Open body of a tracked carrier, with a track unit bolted to each side. In mm: x from mid-width, y forward, z above ground.
- 360 wide outside, flat underside at z 140.
- Separate covers and a bow plate close the side outline (y,z): (−363,140), (−398,324), (−280,409), (66,437), (452,314), (240,143). Lids fold down outside the sides, inner radius up to 3.
- Each side (y,z): ⌀55 drive pilot (−238.5,219), with four M8 at 45° and two M6 top and bottom on an 85 circle; M5 (−190.5,171), (−190.5,267); ⌀20 shafts (−46,166), (194,176); M12 (−79,334); M8 (−323,234).
- Cover bars, M5: (−369,232), (−382,297), (−336,355), (−224,402), (17,422), (229,373), (410,316).
- Floor, M5 pairs across x, centre/span: (−9,95)/64, (0,−222)/104, (−2,−258)/60, (0,−300)/52, (0,−335)/52, (±100,130)/52.
- Right wall M5 (193,287); left M12 (100,390).
- 82 N m at each pilot; a separate plate inside the wall takes the bending there.
- Rain must drain.
- 200 yearly.

The body has to locate many parts on two facing walls and survive wet use. I make floor and both sides from one blank of 3 mm stainless 304, laser cut and bent twice with an inside radius of 3. There is then no seam along the floor's long edges, and every hole is cut in the flat.

At each pilot 82 N m goes into four M8 screws at 42.5 mm radius: 82,000 / (4 × 42.5) = 482 N each. On a 3 mm wall that is 20 MPa of bearing pressure, so the sheet's strength is no concern there.

The shaft holes are 20.4 and the pilot holes 55.4, which leaves 0.4 for fitting. Under the roof and front lids the walls stop 1.5 short of the outline, so that they clear the inside of the lids' bends. Four 5 mm holes along the floor's sides, at x ±160, let water out. Open cut edges are broken by 0.3, because hands reach in past them.

The part in build123d (millimetres):

```python
"""Hull tub."""

import math
from build123d import *

def toward(point, length, angle):
    return point[0] + length * math.cos(math.radians(angle)), point[1] + length * math.sin(math.radians(angle))


def bearing_of(start, end):
    return math.degrees(math.atan2(end[1] - start[1], end[0] - start[0]))


BAND = 9
TREAD = 12
RUN_Z = BAND + TREAD
DRIVE_R = 81.5
CHAIN_PITCH = 12.7
ARM_PITCHES = 16
ARM_LENGTH, ARM_SLOPE = ARM_PITCHES * CHAIN_PITCH, 35
DRIVE = (-405, RUN_Z + DRIVE_R)
SHAFT = toward(DRIVE, ARM_LENGTH, ARM_SLOPE)
SCISSOR = (-46, 166)
FRONT_PIVOT = (194, 176)
ROLLER = (-79, 334)
B6202 = (15, 35, 11, 21.4)
SHOCK_LENGTH = 152
SHOCK_OUT = 3
REAR_SHOCK_SLOPE = 58
REAR_POST = toward(DRIVE, SHOCK_LENGTH + SHOCK_OUT, REAR_SHOCK_SLOPE)  # the track's tension holds the rear shock at its full length
CROSS_D = 20
CUT_PLAY = 0.4  # of a shaft or bolt in a laser-cut hole
EDGE_BREAK = 0.3  # brushed onto the open edges of sheet that is too large for the tumbler
CROSS_HOLE, AXLE_HOLE, EYE_BOLT_HOLE = (size + CUT_PLAY for size in (CROSS_D, B6202[0], 8))
M5 = 5.5
M6 = 6.6
M8 = 9
SLEEVE_PILOT = 55
SLEEVE_PCD = 85
HULL_X = 180
WALL = 3
BEND_R = 3
INSIDE_X = HULL_X - WALL
CLEARANCE = 140
FLOOR = CLEARANCE + WALL
STERN, BROW, EAVE, RIDGE, NOSE, BOW = (-363, CLEARANCE), (-398, 324), (-280, 409), (66, 437), (452, 314), (240, FLOOR)
REAR_WALL, PANEL, ROOF, BONNET, PROW = (STERN, BROW), (BROW, EAVE), (EAVE, RIDGE), (RIDGE, NOSE), (NOSE, BOW)
SIDE_DROP = 1.5  # the sides end under the lids' bends
CLEAT_SCREW_DEPTH = 11
WALL_CLEAT = (REAR_WALL, 9, 168, (17, 114), (92, 158))  # no head stands where the rear shock sweeps the wall
PANEL_CLEAT = (PANEL, 8, 138, (16, 128), (69,))
ROOF_CLEAT = (ROOF, 8, 338, (22, 322), (55, 297))
BONNET_CLEAT = (BONNET, 12, 385, (190, 350), (175, 365))
DRAINS, DRAIN_D = [(way * 160, y) for way in (1, -1) for y in (-340, 140)], 5
CHARGE_AT = (100, 390)  # the charging socket, high in the left wall
WALL_CLIP = (193, 287)  # a screw in the right wall
START_HOLE = 12.3
GEARBOX = (92, 120)
DOUBLER_R = 12
FUSE_AT, BUSBAR_AT, CONTACTOR_AT, RESISTOR_AT, RELAY_AT = (-9, 95), (0, -222), (-2, -258), (0, -300), (0, -335)
DIODE_AT = (-100, 130)
CHARGE_FUSE_AT = (100, 130)
FUSE_HOLES, BUSBAR_HOLES, CONTACTOR_HOLES, SMALL_HOLES = 64, 104, 60, 52
FLOOR_PARTS = {"Fuse holder": (FUSE_AT, FUSE_HOLES), "Busbar": (BUSBAR_AT, BUSBAR_HOLES), "Contactor": (CONTACTOR_AT, CONTACTOR_HOLES), "Precharge resistor": (RESISTOR_AT, SMALL_HOLES),
               "Precharge relay": (RELAY_AT, SMALL_HOLES), "Blocking diode": (DIODE_AT, SMALL_HOLES), "Small fuse": (CHARGE_FUSE_AT, SMALL_HOLES)}
FLOOR_SCREWS = [(at[0] + way * span / 2, at[1]) for at, span in FLOOR_PARTS.values() for way in (1, -1)]


def on_edge(edge, along, out=0.0):
    """A place in the side view, along an edge of the hull and out from it."""
    angle = bearing_of(*edge)
    return toward(toward(edge[0], along, angle), out, angle + 90)


def folded(line, thickness, radius):
    """The section of a folded sheet. line is one face of it; the metal lies to its left."""
    angles = [bearing_of(a, b) for a, b in zip(line, line[1:])]
    turns = [(b - a + 180) % 360 - 180 for a, b in zip(angles, angles[1:])]
    back = [toward(line[0], thickness, angles[0] + 90),
            *(toward(p, thickness / math.cos(math.radians(t / 2)), a + t / 2 + 90) for p, a, t in zip(line[1:], angles, turns)),
            toward(line[-1], thickness, angles[-1] + 90)]
    face = Face(Wire.make_polygon(line + back[::-1]))
    for near, far, turn in zip(line[1:], back[1:], turns):
        for point, outer in ((near, turn > 0), (far, turn < 0)):
            face = face.fillet_2d(radius + thickness * outer, [face.vertices().sort_by_distance(point)[0]])
    return face


def cut_edges(sheet):
    """The edges round both sides of a flat or folded sheet: each side is followed across its bends."""
    faces, edges = sheet.faces().sort_by(SortBy.AREA), []
    sides = list(faces[-2:])
    for face in sides:
        for edge in face.outer_wire().edges():
            beyond = next(other for other in faces if other != face and edge in other.edges())
            if face.normal_at(edge @ 0.5).dot(beyond.normal_at(edge @ 0.5)) < 0.5:
                edges.append(edge)
            elif beyond not in sides:
                sides.append(beyond)
    return edges


CLEATS = (WALL_CLEAT, PANEL_CLEAT, ROOF_CLEAT, BONNET_CLEAT)
SLEEVE_SCREWS = [toward((0, 0), SLEEVE_PCD / 2, 45 + 90 * k) for k in range(4)]
FLANGE_SCREWS = [(0, way * SLEEVE_PCD / 2) for way in (1, -1)]  # these hold the sleeve, and the next the doubler, before the gearbox goes on
DOUBLER_CORNER = GEARBOX[1] / 2 - DOUBLER_R
DOUBLER_SCREWS = [(DOUBLER_CORNER, way * DOUBLER_CORNER) for way in (1, -1)]
SIDE_FOOT = FLOOR + BEND_R


def tub_side(way):
    """The right (1) or left side wall above its bend, with its holes."""
    lowered = [(y, z - SIDE_DROP) for y, z in (EAVE, RIDGE)]
    nose = on_edge(PROW, SIDE_DROP)
    chine = on_edge(PROW[::-1], BEND_R / math.sin(math.radians(bearing_of(BOW, NOSE))))
    with BuildSketch() as side:
        Polygon((STERN[0], SIDE_FOOT), chine, nose, *lowered[::-1], BROW, align=None)
        fillet(side.vertices().sort_by_distance(BROW)[0], 5)
        with Locations(SHAFT):
            Circle((SLEEVE_PILOT + CUT_PLAY) / 2, mode=Mode.SUBTRACT)
            for places, size in ((SLEEVE_SCREWS, M8), (FLANGE_SCREWS, M6), (DOUBLER_SCREWS, M5)):
                with Locations(*places):
                    Circle(size / 2, mode=Mode.SUBTRACT)
        for place, size in ((SCISSOR, CROSS_HOLE), (FRONT_PIVOT, CROSS_HOLE), (ROLLER, 12.5), (REAR_POST, M8), (WALL_CLIP, M5) if way > 0 else (CHARGE_AT, START_HOLE)):
            with Locations(place):
                Circle(size / 2, mode=Mode.SUBTRACT)
        with Locations(*[on_edge(cleat[0], along, -CLEAT_SCREW_DEPTH) for cleat in CLEATS for along in cleat[4]]):
            Circle(M5 / 2, mode=Mode.SUBTRACT)
    return side.sketch


FLOOR_HOLES = [*((x, y, M5) for x, y in FLOOR_SCREWS), *((x, y, DRAIN_D) for x, y in DRAINS)]


def tub_wall(way):
    """A side wall with its cut edges broken."""
    with BuildPart() as wall:
        extrude(Plane.YZ.offset(way * INSIDE_X) * tub_side(way), WALL, dir=(way, 0, 0))
        chamfer([edge for edge in cut_edges(wall) if edge.center().Z > SIDE_FOOT + 1], EDGE_BREAK)
    return wall.part


section = folded([(-HULL_X, SIDE_FOOT + 2), (-HULL_X, CLEARANCE), (HULL_X, CLEARANCE), (HULL_X, SIDE_FOOT + 2)], WALL, BEND_R)
with BuildPart() as part:
    extrude(Plane.XZ.offset(-STERN[0]) * section, BOW[0] - STERN[0], dir=(0, 1, 0))
    chamfer(part.edges().group_by(Axis.Y)[-1].sort_by(Axis.Z)[0], EDGE_BREAK)  # under the bow, and on round both bends; the rear cover shuts in the floor's other end
    add([tub_wall(way) for way in (1, -1)])
    for x, y, size in FLOOR_HOLES:
        with Locations((x, y, FLOOR)):
            Hole(size / 2, WALL)

result = part.part
```
